- Joins a servo leg to its foot hinge and encloses the belt from motor to screw. 150 a year; dusty hall.
- Datum: screw axis, underside z = 0, x toward the motor. Top face at z = 52.
- Leg above: pilot 49.95 × 4 mm; sixteen M6 screws from below on a 70 mm circle, at 23.5° and each 19° on, eight a side. Air passes at (±35, 0).
- Motor plate: 80 × 90 mm, centre x = 92, underside z = 44, slides 3 mm; four M5 on 64 × 80, M4 jack screw at z = 48.
- Pulleys: x = 0 and 92, z = 17 to 39, up to 66 mm across; 35 mm hub above the second.
- Hinge below: spigot 83.8 × 79.8 × 7 mm, M8 at (±41, ±45).
- Cover: M5 at x = 64 and 129, y = ±45.
- Inner end (y, z): M12 breather (22, 12), M5 earth (0, 12), M4 (±25, 35).
- Side moment at the foot: 1.68 kN m.

This piece is both belt case and structure, so I mill it from one block of 6061-T6, 189 × 104 × 52 mm, and anodise it. The coat insulates, so the M5 earth thread and a 12 mm circle round it on the inner end are masked and stay bare.

It is hollowed from below, which leaves a 12 mm roof. The leg's screws sit in counterbores there, with 5.7 mm of metal under each head. The room below the leg is 84 × 80 mm and also locates the hinge's spigot. Below the motor the room narrows to 70 mm, so the plate's four M5 threads run down into solid side walls.

The M8 threads are 26 mm deep, because the side moment pulls each of two screws with 1.68 / 0.09 / 2 = 9.3 kN. They stand by the room's rounded corners, where the wall is thicker than along its sides.

From above, an 83 × 90.2 mm pocket, 8 mm deep, guides the motor plate along x only. The jack screw's hole goes through its end wall.

The part in build123d (millimetres):

```python
"""Belt housing."""

from math import cos, radians, sin
from build123d import *

LEAD_IN = 0.5
PITCH = {3: 0.5, 4: 0.7, 5: 0.8, 6: 1, 8: 1.25, 10: 1.5, 12: 1.5, 16: 1.5, 20: 1.5}  # M12 and over are fine, for glands and breathers
CLEAR = {3: 3.4, 4: 4.5, 5: 5.5, 6: 6.6, 8: 9, 10: 11}
COUNTERBORE = {4: (7.5, 4.3), 5: (9.5, 5.5), 6: (10.5, 6.3), 8: (14, 8.5)}
CENTRES = 92
HOUSING_IN, HOUSING_OUT, HOUSING_W, HOUSING_R = -50, 139, 104, 5
HOUSING_L, HOUSING_X = HOUSING_OUT - HOUSING_IN, (HOUSING_OUT + HOUSING_IN) / 2
COVER_Z, COVER_T, HOUSING_TOP, ROOF_T = 66, 10, 128, 12
HOUSING_Z = COVER_Z + COVER_T
ROOF_Z = HOUSING_TOP - ROOF_T
HOUSING_H = HOUSING_TOP - HOUSING_Z
END_WALL, ROOM_R = 8, 9
ROOMS = [(HOUSING_IN + END_WALL, 42, 80), (24, HOUSING_OUT - END_WALL, 70)]  # from, to, width: under the barrel and under the motor
COVER_ROW = 45
FOOT_SCREWS = [(x, y) for x in (-41, 41) for y in (-COVER_ROW, COVER_ROW)]
COVER_SCREWS = [(x, y) for x in (64, 129) for y in (-COVER_ROW, COVER_ROW)]
FOOT_SCREW_THREAD, COVER_THREAD = 26, 14
PILOT_D = 50
SHAFT_HOLE = 40
MOTOR_PLATE = (80, 90)
MOTOR_PLATE_R = 5
MOTOR_PLATE_SCREWS = (64, 80)
MOTOR_PLATE_SUNK, SLIDE_PLAY, TENSION, TENSION_THREAD = 8, 0.2, 3, 15  # a jack screw draws the plate along a pocket, to tension the belt
MOTOR_PLATE_Z = HOUSING_TOP - MOTOR_PLATE_SUNK
JACK_Z = MOTOR_PLATE_Z + MOTOR_PLATE_SUNK / 2
BREATHER_Y, BREATHER_Z = 22, 88  # beside the earth screw on the inner end, under the two M4 threads
DISTRIBUTOR_Z = 111
DISTRIBUTOR_PITCH = 50
BARREL_PCD = 70
BARREL_SCREW_FIRST, BARREL_SCREW_STEP = 23.5, 19  # eight M6 in each half of the circle, clear of the air passages
DOWN = (Align.CENTER, Align.CENTER, Align.MAX)
FLIP = Rot(180, 0, 0)
TO_X = Rot(0, 90, 0)


def circle_points(pcd, count, start=0):
    return [polar(pcd / 2, start + k * 360 / count) for k in range(count)]


def polar(r, angle):
    return r * cos(radians(angle)), r * sin(radians(angle))


def corners(dx, dy, x=0, y=0):
    return [(x + i * dx / 2, y + j * dy / 2) for i, j in ((-1, -1), (1, -1), (1, 1), (-1, 1))]


def sink(d, depth):
    """A hole down from each of the current locations."""
    Cylinder(d / 2, depth, align=DOWN, mode=Mode.SUBTRACT)


def tap_drill(m):
    return round(m - PITCH[m] + 0.001, 1)


def tap_hole_depth(m, depth):
    return depth + 3 * PITCH[m]


def tapped(m, depth):
    """A blind thread, with its tap drill three pitches deeper."""
    sink(m, depth)
    sink(tap_drill(m), tap_hole_depth(m, depth))


def counterbored(m, depth):
    sink(CLEAR[m], depth)
    sink(*COUNTERBORE[m])


def mouth(d, size=LEAD_IN):
    """The lead-in of a bore."""
    Cone(d / 2, d / 2 + size, size, align=DOWN, mode=Mode.SUBTRACT)


def housing_outline(start=HOUSING_IN, end=HOUSING_OUT):
    with BuildSketch() as outline:
        with Locations((HOUSING_X, 0)):
            RectangleRounded(HOUSING_L, HOUSING_W, HOUSING_R)
        with Locations(((start + end) / 2, 0)):
            Rectangle(end - start, 2 * HOUSING_W, mode=Mode.INTERSECT)
    return outline.sketch


def room_outline(start, end, width):
    with BuildSketch() as outline:
        with Locations(((start + end) / 2, 0)):
            RectangleRounded(end - start, width, ROOM_R)
    return outline.sketch


BARREL_SCREWS = [polar(BARREL_PCD / 2, side + BARREL_SCREW_FIRST + k * BARREL_SCREW_STEP) for side in (0, 180) for k in range(8)]
PASSAGES = circle_points(BARREL_PCD, 2)  # the air that the leg moves goes through one of these to the breather, whichever way round the leg stands
TENSION_SCREWS = corners(*MOTOR_PLATE_SCREWS, CENTRES)
SLIDE = (MOTOR_PLATE[0] + TENSION, MOTOR_PLATE[1] + SLIDE_PLAY, MOTOR_PLATE_R)
DISTRIBUTOR_SCREWS = [(-DISTRIBUTOR_PITCH / 2, 0), (DISTRIBUTOR_PITCH / 2, 0)]
END_WALL_THREADS = [(12, BREATHER_Y, BREATHER_Z), (5, 0, BREATHER_Z), *[(4, y, DISTRIBUTOR_Z) for y, _ in DISTRIBUTOR_SCREWS]]

with BuildPart() as housing:
    extrude(housing_outline(), HOUSING_H)
    for room in ROOMS:
        extrude(room_outline(*room), HOUSING_H - ROOF_T, mode=Mode.SUBTRACT)
    with BuildSketch(Plane.XY.offset(HOUSING_H)):
        Circle(PILOT_D / 2)
        with Locations((CENTRES, 0)):
            Circle(SHAFT_HOLE / 2)
        with Locations(*PASSAGES):
            Circle(CLEAR[5] / 2)
    extrude(amount=-ROOF_T, mode=Mode.SUBTRACT)
    with BuildSketch(Plane.XY.offset(HOUSING_H)):
        with Locations((CENTRES, 0)):
            RectangleRounded(*SLIDE)
    extrude(amount=-MOTOR_PLATE_SUNK, mode=Mode.SUBTRACT)
    with Locations((0, 0, HOUSING_H)):
        mouth(PILOT_D)
    with Locations(*[(x, y, MOTOR_PLATE_Z - HOUSING_Z) for x, y in TENSION_SCREWS]):
        tapped(5, TENSION_THREAD)
    with Locations(Pos(HOUSING_OUT, 0, JACK_Z - HOUSING_Z) * TO_X):
        sink(CLEAR[4], END_WALL)
    with Locations(*[Pos(x, y, ROOF_Z - HOUSING_Z) * FLIP for x, y in BARREL_SCREWS]):
        counterbored(6, ROOF_T)
    with Locations(*[Pos(*p) * FLIP for p in FOOT_SCREWS]):
        tapped(8, FOOT_SCREW_THREAD)
    with Locations(*[Pos(*p) * FLIP for p in COVER_SCREWS]):
        tapped(5, COVER_THREAD)
    for m, y, z in END_WALL_THREADS:
        with Locations(Pos(HOUSING_IN, y, z - HOUSING_Z) * TO_X * FLIP):
            sink(m, END_WALL)

result = housing.part
```
